- Houses the controller of a drone's camera gimbal and carries its yaw motor.
- Datum: yaw axis at the motor's mounting face; y rearward, z up.
- Motor: 22 mm across, 8.5 mm long, hanging down; two M2 screws from above at x = ±6, heads 2 mm high; leads through its centre.
- An arm turns under the motor, 60° each way. A 2 mm pin on it, 13.5 mm behind the axis, reaches up to z = -3 and must stop it 2° beyond that range.
- Controller: 33.4 mm square, 1 mm thick, underside at z = 4.5, from y = -21.2; two screws at x = ±13.5.
- Its USB-C socket ends at y = -23, centred on x = 7, z = 7. A card slot is at x = -8.5, z = 6.5.
- A lid closes the top at z = 19.5. The box hangs from it by the controller's two screws, which pass down through posts on the lid.
- Load: 2 N. Quantity: 150 a year.

The box has to hold a motor, a stop and a board in little height. I sinter it in PA12 with 1.6 mm walls, 37 mm wide and 39 mm long.

The motor sits 5 mm deep in a well of 22.8 mm, which shortens the whole gimbal. Its seat is 1.8 mm thick. The screw heads above it then end 0.7 mm below the controller. A 5 mm hole passes the leads.

The floor round the well is 3.5 mm thick, enough for a curved groove 2.5 mm deep in its underside. The stop pin runs in it with 0.5 mm above its tip. The groove spans 66° to each side; less the pin's own half width, the arm stops at 62°.

Two posts of 6.4 mm take the controller's tapping screws, and ledges at front and rear support its edges. The front has a slot for each port, with the USB-C socket flush in the wall.

The model, in build123d:

```python
"""Gimbal box, in the drone's coordinates: the brief's datum lies at (0, -128, 89.5)."""

import math
from build123d import *

YAW_Y = -128
BOX_W = 37
BOX_Y = (-151, -112)
BOX_Z = (84.5, 109)
BOX_WALL = 1.6
BOX_SCREW_X = 13.5
CONTROLLER_Z = 94
PORTS = [(7, 96.5, 9.4, 3.6), (-8.5, 96, 12, 1.4)]  # USB-C and microSD: x, z, width, height
PINHOLE = (-117, 89)  # in the right side: y, z
PAN_MOTOR = (22, 8.5, 3, 3.5, 2, 6, 5)
YAW_ARM_Z = 81
YAW_RANGE = 60
OVERRUN = 2
STOP_D = 2
YAW_STOP_R = 13.5
CLEAR = {1.6: 1.8, 2: 2.4, 2.5: 2.9, 3: 3.4}
PILOT = 1.7  # for 2.2 mm tapping screws
ADD = Mode.ADD
CUT = Mode.SUBTRACT


def block(xs, ys, zs, mode=ADD, r=0):
    """A block between bounds, with upright edges of radius r. One number stands for a centred size."""
    (x0, x1), (y0, y1), (z0, z1) = (sorted(s) if isinstance(s, tuple) else (-s / 2, s / 2) for s in (xs, ys, zs))
    with BuildSketch(Plane.XY.offset(z0)) as base:
        with Locations(((x0 + x1) / 2, (y0 + y1) / 2)):
            RectangleRounded(x1 - x0, y1 - y0, r) if r else Rectangle(x1 - x0, y1 - y0)
    extrude(Plane.XY.offset(z0) * base.sketch_local, z1 - z0, dir=(0, 0, 1), mode=mode)


def rounds(d, spots, span, mode=ADD, axis="Z"):
    """Cylinders along an axis over span, at spots on the two other axes."""
    low, high = sorted(span) if isinstance(span, tuple) else (-span / 2, span / 2)
    mid = (low + high) / 2
    places = {"X": lambda a, b: Location((mid, a, b), (0, 90, 0)), "Y": lambda a, b: Location((a, mid, b), (90, 0, 0)), "Z": lambda a, b: Pos(a, b, mid)}
    with Locations(*[places[axis](*spot) for spot in spots]):
        Cylinder(d / 2, high - low, mode=mode)


def holes(d, spots, span, axis="Z"):
    rounds(d, spots, span, CUT, axis)


def sector(radii, angles):
    """A ring's sector about the origin, between two radii and two angles."""
    (r0, r1), (a0, a1) = radii, angles
    with BuildSketch() as shape:
        with BuildLine():
            inner, outer = (CenterArc((0, 0), r, a0, a1 - a0) for r in (r0, r1))
            Line(inner @ 0, outer @ 0)
            Line(inner @ 1, outer @ 1)
        make_face()
    return shape.sketch


BOX_SCREWS = [(-BOX_SCREW_X, YAW_Y), (BOX_SCREW_X, YAW_Y)]
YAW_SEAT_Z = YAW_ARM_Z + PAN_MOTOR[1]


def stop_angle(r):
    """How far a stop's face stands from the end of a range, for a dowel at radius r."""
    return OVERRUN + math.degrees(math.asin(STOP_D / 2 / r))


def port(x, z, w, h, ys, mode):
    """A shape with round ends through the box's front."""
    with BuildSketch() as shape:
        with Locations((x, z)):
            SlotOverall(w, h)
    extrude(Plane.XZ.offset(-ys[0]) * shape.sketch, ys[1] - ys[0], dir=(0, 1, 0), mode=mode)


(front, rear), floor, swing = BOX_Y, BOX_Z[0] + 3.5, YAW_RANGE + stop_angle(YAW_STOP_R)
with BuildPart() as box:
    block(BOX_W, BOX_Y, BOX_Z, r=3.5)
    chamfer(box.edges().group_by(Axis.Z)[0], 0.5)
    block(BOX_W - 2 * BOX_WALL, (front + BOX_WALL, rear - BOX_WALL), (floor, BOX_Z[1]), CUT, 2)
    rounds(PAN_MOTOR[0] + 3.6, [(0, YAW_Y)], (floor, YAW_SEAT_Z + 1.8))  # the yaw motor's well
    rounds(6.4, BOX_SCREWS, (floor, CONTROLLER_Z))
    for ys in ((front + 1, front + 3), (rear - 5, rear - 1)):
        block(16, ys, (floor, CONTROLLER_Z))
    holes(PAN_MOTOR[0] + 0.8, [(0, YAW_Y)], (BOX_Z[0], YAW_SEAT_Z))
    extrude(Pos(0, YAW_Y, BOX_Z[0]) * sector((PAN_MOTOR[0] / 2, YAW_STOP_R + STOP_D / 2 + 0.3), (90 - swing, 90 + swing)), 2.5, dir=(0, 0, 1), mode=CUT)
    holes(5, [(0, YAW_Y)], (YAW_SEAT_Z, CONTROLLER_Z))
    holes(CLEAR[2], [(-PAN_MOTOR[5], YAW_Y), (PAN_MOTOR[5], YAW_Y)], (YAW_SEAT_Z, CONTROLLER_Z))
    holes(PILOT, BOX_SCREWS, (CONTROLLER_Z - 7.5, CONTROLLER_Z))
    for sizes in PORTS:
        port(*sizes, (front, front + BOX_WALL), CUT)
    block((-1.2, 0.2), (front, front + 0.6), (BOX_Z[0], PORTS[1][1] - 1.5), CUT)  # a groove 0.6 mm deep in the front face, below the ports
    holes(1.6, [PINHOLE], (-BOX_W / 2, BOX_WALL - BOX_W / 2), "X")

result = box.part
```
